An underwater arm bends at its shoulder. This part is the fixed half: it holds the drive and stands on a turning flange. Datum: the bend axis, and the mid-plane square to it.

Requirements:
- The drive enters along the bend axis. Its hub face is 33 mm before the mid-plane. From that face: O-ring land 82.6 mm from 9.9, M82 × 1 lock ring to 20, 80 mm case resting at 34.5 on a 72 mm bore, board (61 mm) at 60.
- A screwed cap closes the far end, 77 mm from the hub face: M68 × 1, with an O-ring in a 69 mm bore 4 mm deep.
- Six 3 mm pins on a 76.8 mm circle stop the case, at −10, 80, 130, 185, 245 and 300° from the flange's side towards the flange.
- The flange's axis lies 46 mm beside the bend axis, its mating face 60 mm below. Spigot 79 mm, 8 long, with O-ring; M85 × 1 right-hand collar; four 2.5 mm pins on 76.2 mm, at 30, 135, 225 and 330° from the side away from the bend axis.
- The moving half, 90 mm across, swings 180°.
- 120 N m; 30 bar outside; wires pass from flange to board.
- 120 a year.

The drive needs a round pressure vessel, and the flange needs a second one square to it and 46 mm aside. I mill both from one 6061-T6 billet, turn the bores and threads, and hard anodise the piece, so there is no joint between them to seal.

The drum is 90 mm across and 67 mm long. Round the board its bore opens to 86 mm, which leaves 2 mm of wall at 68 MPa (3 × 45 / 2). A 5 mm rib takes the case. If the pins alone held 120 N m, each would carry 120 / (6 × 0.0384) = 520 N. The far end has an M68 opening, through which the board can be reached.

The neck blends into the drum by a 43° ramp. Where it rises beside the moving half, it is cut back to 46 mm from the bend axis, 1 mm clear of that half. Stepped pockets hollow the neck, save mass and give the wires their way to the board.

CAD program (CadQuery, mm):

```python
"""Shoulder housing."""

import math
import cadquery as cq

# The large size of joint. Diameters are named for the small one and grow with the radius.
RADIUS = 45
BACK = 44  # closed end of the drum, from the middle of the tube
HUB = 33  # the hub's face, from the middle of the tube
GEAR_BACK = 31.5  # the rigid ring's rear face, from the hub's face
REST = GEAR_BACK + 3  # the shoulder on which the drive case rests, from the hub's face
OFFSET = RADIUS + 1  # a bend axis lies beside the tube
NECK = RADIUS + 4  # from a bend axis to the shoulder of its neck
GROW = RADIUS - 40

EDGE_R = 3
BACK_R = 5
BLEND_R = 5
HUMP_R = 20
HUMP_EDGE_R = 2.5
RAMP_SINK, HUMP_TOP, SWEEP_GAP = 0.6, 17, 1
RAMP = 43
CHAMFER = 0.4
BOND = 0.02
COLLAR = 17
SEAM_RING = 2.5
COLLAR_THREAD = 75
SPIGOT_D = 69
SPIGOT = 8
DOWEL_D, NECK_PIN, NECK_PIN_CIRCLE, NECK_PIN_ANGLES, NECK_PIN_SUNK = 3, 2.5, 66.2, (30, 135, 225, 330), 5  # uneven, so that a module fits one way only
RELIEF = 1.7
RELIEF_DEPTH = 0.8
MATE = NECK + SEAM_RING + COLLAR / 2  # from the bend axis to the mating face
CAP_D = 69
CAP_THREAD = 68
CAP_T = 4
CAP_RIM = 9
POCKET_D, NECK_WALL, SHANK_ROOM = 68, 2.5, 0.1
POCKET_CORNER = 5.5
POCKETS = [(x0, x1, -50, 50, 41) for x0, x1 in ((10, 90), (20, 90), (26, 72), (29, 70), (32, 68), (35, 66), (38, 63))]
HOUSING_POCKETS = [(34, 65, -50, 50, 41), (36, 57, -16, 31, 36.3), (39, 50.5, -15.9, 30.9, 36.3), (20, 50.5, 9, 27, 0)]
FRONT = 9.9
LAND_D, LAND_END, LOCK_THREAD, LOCK_END = 72.6, 13.7, 72, 19.5
CASE_D = 70
RIB_D = 62
RIB = 5
CHAMBER_D = 76
PIN_CIRCLE = 66.8
PIN_ANGLES = (45, 135, 185, 240, 300, 355)
BEND_CLOCK = -55

COS, SIN = math.cos(math.radians(RAMP)), math.sin(math.radians(RAMP))


def d(small):
    return small + 2 * GROW


def polar(d, angles):
    return [(d / 2 * math.cos(math.radians(a)), d / 2 * math.sin(math.radians(a))) for a in angles]


def steps(z, *rows):
    """(diameter, up to z) rows from z on, as (radius, z) points."""
    points = []
    for dia, end in rows:
        points += [(dia / 2, z), (dia / 2, end)]
        z = end
    return points


def broken(points, way):
    """An outside (way 1) or a bore (way -1) with a chamfer on each edge that leads in from either end."""
    line = [(-1000, points[0][1]), *((way * r, z) for r, z in points), (-1000, points[-1][1])]
    out = []
    for k, (s, z) in enumerate(line[1:-1], 1):
        corner = [(s, z)]
        for side, passed in ((-1, line[:k]), (1, line[k + 1:])):
            (s0, z0), (s1, z1) = line[k + side], line[k - side]
            if s and abs(z0 - z) < 1e-6 and s > max(p[0] for p in passed) + 0.1 and abs(z1 - z) > 0.1 + 4 * abs(s1 - s):
                c = min(CHAMFER, (s - s0) * 0.6, abs(z1 - z) / 3)
                corner = [(s - c, z), (s + (s1 - s) * c / abs(z1 - z), z - side * c)][::-side]
        out += corner
    return [(way * s, z) for s, z in out]


def turned(outside, inside):
    """A turned piece. Without an outside, the room of a bore."""
    bore = broken(inside, -1)
    if outside:
        outer, inner = broken(outside, 1), bore
    else:
        outer, inner = bore, [(0, bore[0][1]), (0, bore[-1][1])]
    return cq.Workplane("XZ").polyline(outer + inner[::-1]).close().revolve(360, (0, 0, 0), (0, 1, 0))


def bend_body():
    """Drum and neck, blended."""
    r, far = RADIUS - RAMP_SINK, OFFSET + RADIUS + 5
    ramp = (
        cq.Workplane("XZ")
        .moveTo(-r, 0)
        .lineTo(-r, -(MATE + 20))
        .lineTo(far, -(MATE + 20))
        .lineTo(far, -(far * COS - r) / SIN)
        .lineTo(r * COS, r * SIN)
        .threePointArc((0, r), (-r, 0))
        .close()
        .extrude(RADIUS + 5, both=True)
    )
    neck = (
        cq.Workplane("XY", origin=(OFFSET, 0, -MATE))
        .circle(RADIUS)
        .extrude(MATE + RADIUS + 5)
        .intersect(ramp)
        .edges()
        .filter(lambda e: e.geomType() != "LINE" and e.Center().z > 1 - MATE)
        .fillet(EDGE_R)
    )
    drum = (
        cq.Workplane("XZ", origin=(0, BACK, 0))
        .circle(RADIUS)
        .extrude(BACK + OFFSET)
        .edges("<Y")
        .fillet(EDGE_R)
        .edges(">Y")
        .fillet(BACK_R)
    )

    def on_seam(e):
        """Where the drum's skin meets the neck's."""
        middle = cq.Vertex.makeVertex(*e.positionAt(0.5).toTuple())
        return all(middle.distance(piece.val()) < 1e-3 for piece in (drum, neck))

    return drum.union(neck).edges().filter(on_seam).fillet(BLEND_R)


def housing_skin():
    front = FRONT - HUB
    clear = RADIUS + SWEEP_GAP
    x = math.sqrt((clear + HUMP_R) ** 2 - (HUMP_TOP + HUMP_R) ** 2)
    share = clear / (clear + HUMP_R)

    # What the other half of the joint needs to swing through: all but the hump of the neck.
    sweep_room = (
        cq.Workplane("XZ", origin=(0, front, 0))
        .moveTo(140, 140)
        .lineTo(-140, 140)
        .lineTo(-140, -HUMP_TOP)
        .lineTo(-math.sqrt(clear**2 - HUMP_TOP**2), -HUMP_TOP)
        .threePointArc((0, -clear), (share * x, -share * (HUMP_TOP + HUMP_R)))
        .tangentArcPoint((x, -HUMP_TOP), relative=False)
        .lineTo(140, -HUMP_TOP)
        .close()
        .extrude(40)
    )

    def on_wall(p):
        return min(
            abs(math.hypot(p.x, p.z) - clear),
            abs(p.z + HUMP_TOP),
            abs(math.hypot(p.x - x, p.z + HUMP_TOP + HUMP_R) - HUMP_R),
        ) < 1e-3

    def on_rim(e):
        """The rim of a hump, beyond the front."""
        return (
            e.geomType() != "LINE"
            and e.positionAt(0.5).y < front - 0.5
            and all(on_wall(e.positionAt(t)) for t in (0.2, 0.5, 0.8))
        )

    return bend_body().cut(sweep_room).edges().filter(on_rim).fillet(HUMP_EDGE_R)


def neck_pockets():
    """The stepped pockets that lighten a neck and lead its cable."""
    rim = d(POCKET_D) / 2
    ramp = RADIUS - RAMP_SINK - NECK_WALL - 0.5
    pockets = []
    for k, (x0, x1, y0, y1, clear) in enumerate(POCKETS + HOUSING_POCKETS):
        x0, x1 = x0 + GROW, x1 + 1.5 * GROW
        under_ramp = (min(x1, OFFSET + rim) * COS - ramp) / SIN
        floor = math.ceil(max(math.sqrt(max((clear + GROW + NECK_WALL) ** 2 - x0**2, 0)), under_ramp, 2))
        if k < len(POCKETS):  # these reach on to the ramp's wall
            x1 = max(x1, math.floor((ramp + floor * SIN) / COS))
        depth = MATE - floor
        window = (
            cq.Workplane("XY", origin=(x0, y0 - GROW / 2, -floor))
            .rect(x1 - x0, y1 - y0 + 1.5 * GROW, centered=False)
            .extrude(-depth)
        )
        pins = (
            cq.Workplane("XY", origin=(OFFSET, 0, -floor))
            .pushPoints(neck_pins)
            .circle(NECK_PIN + k * SHANK_ROOM)
            .extrude(-depth)
        )
        room = (
            cq.Workplane("XY", origin=(OFFSET, 0, -floor))
            .circle(rim - k * SHANK_ROOM)
            .extrude(-depth)
            .intersect(window)
            .cut(pins)
        )
        # the round corners that a cutter leaves
        outline = room.faces(">Z").wires().val().offset2D(-POCKET_CORNER)[0].offset2D(POCKET_CORNER)[0]
        pockets.append(cq.Solid.extrudeLinear(outline, [], cq.Vector(0, 0, -depth)))
    return pockets


neck_pins = polar(d(NECK_PIN_CIRCLE), NECK_PIN_ANGLES)


def neck_end():
    """What the lathe takes off a neck: seat of the seam ring, right-hand thread, and the bore for the spigot."""
    thread = d(COLLAR_THREAD)
    outside = steps(
        -MATE,
        (thread, -(NECK + 1 + RELIEF)),
        (thread - 2 * RELIEF_DEPTH, -(NECK + 1)),
        (thread, -NECK),
        (d(80), 1 - NECK),
    )
    inside = steps(-MATE, (d(SPIGOT_D), SPIGOT + 0.3 - MATE), (0, SPIGOT + 1.5 - MATE))
    return (
        cq.Workplane("XY", origin=(0, 0, -NECK))
        .circle(RADIUS + 1)
        .extrude(-(MATE - NECK + 1))
        .cut(turned(outside, inside))
        .translate((OFFSET, 0, 0))
    )


# A bend's cartridge: its z runs along the drum, from the hub's face to the closed end.
drum_frame = cq.Plane(origin=(0, -HUB, 0), xDir=(1, 0, 0), normal=(0, 1, 0))
end = HUB + BACK

# The bore that takes a cartridge: O-ring land, thread, relief, seat, rib; then the chamber and its cap.
capped_bore = steps(
    FRONT,
    (d(LAND_D), LAND_END + 0.2),
    (d(LOCK_THREAD), LOCK_END + 0.5),
    (d(CHAMBER_D - 0.5), REST - 7),
    (d(CASE_D), REST),
    (d(RIB_D), REST + RIB),
    (d(CHAMBER_D), end - CAP_RIM),
    (CAP_THREAD, end - CAP_T),
    (CAP_D, end),
)
bore = turned(None, capped_bore).val().moved(cq.Location(drum_frame))
cap_room = cq.Workplane(drum_frame).workplane(offset=end).circle(CAP_D / 2 + CHAMFER).extrude(5)
key_pins = (
    cq.Workplane(drum_frame)
    .workplane(offset=REST)
    .pushPoints(polar(d(PIN_CIRCLE), [a + BEND_CLOCK for a in PIN_ANGLES]))
    .circle((DOWEL_D + BOND) / 2)
    .extrude(RIB)
)
neck_pin_holes = (
    cq.Workplane("XY", origin=(OFFSET, 0, SPIGOT + 0.3 - MATE))
    .pushPoints(neck_pins)
    .circle((NECK_PIN + BOND) / 2)
    .extrude(NECK_PIN_SUNK)
)

housing = housing_skin().cut(bore).cut(cap_room).cut(key_pins).cut(neck_end()).cut(neck_pin_holes)
for pocket in neck_pockets():
    housing = housing.cut(pocket)

result = housing
```
